- Gives the small screws of two removable fuselage covers something to bite in, along the top of a side wall. One on each side of the drone, 400 a year.
- Datum: front face of the frame at its rear end. The next frame is 151 mm ahead.
- Outboard: a plywood wall 6.1 mm thick, glue included. Above: covers 3 mm thick.
- Cover screws, 2.2 x 9.5 tapping, go straight down at 6, 79, 99 and 136 mm, 4 mm inboard of the wall.
- One 2.2 x 13 tapping screw comes in through the wall at 11 mm, 4 mm below the covers.
- A 20 mm tube crosses underneath, its top 15 mm below the covers.
- Air suction in a fast dive: about 2 N a screw. The covers come off for service.

The screws set the section. A 9.5 mm screw through a 3 mm cover reaches 6.5 mm down, and the one through the wall reaches 6.9 mm in. A square stick of 8 mm holds both without a point coming through, and stays well above the tube.

Spruce is light, glues well to plywood and takes tapping screws across its grain. At 2 N each they are hardly loaded, so metal or inserts would only add weight. It is sawn to 150 mm, which leaves 0.5 mm to each frame.

The pilot holes are 1.5 mm and go right through, in the middle of the stick, so wood remains evenly on both sides of the thread. Near the rear end the side screw's hole lies 5 mm ahead of the first cover screw's, so the two don't meet.

The part in CadQuery (millimetres):

```python
"""Cover rail. Inside a side wall, for the small screws of the covers; x forward from its rear end, which lies 0.5 mm ahead of the brief's datum, y up."""

import cadquery as cq

PLY = 3
WOOD_PILOT = 1.5
CENTRE_Y = -43
HATCH_Y = -200
COVER_RAIL = 8
RAIL_SCREW_Y = (-61, -98, -118, -191)
RAIL_SIDE_SCREW_Y = -186
FRAME_Y = {"wing": CENTRE_Y, "hatch": HATCH_Y + PLY}  # front faces
COVER_RAIL_Y = (FRAME_Y["hatch"] + 0.5, FRAME_Y["wing"] - PLY - 0.5)


length = COVER_RAIL_Y[1] - COVER_RAIL_Y[0]
rail = (
    cq.Workplane("XY")
    .box(length, COVER_RAIL, COVER_RAIL, centered=False)
    .copyWorkplane(cq.Workplane("XZ"))
    .pushPoints([(y - COVER_RAIL_Y[0], COVER_RAIL / 2) for y in RAIL_SCREW_Y])
    .hole(WOOD_PILOT)
    .copyWorkplane(cq.Workplane("XY", origin=(0, 0, COVER_RAIL)))
    .pushPoints([(RAIL_SIDE_SCREW_Y - COVER_RAIL_Y[0], COVER_RAIL / 2)])
    .hole(WOOD_PILOT)
)

result = rail
```
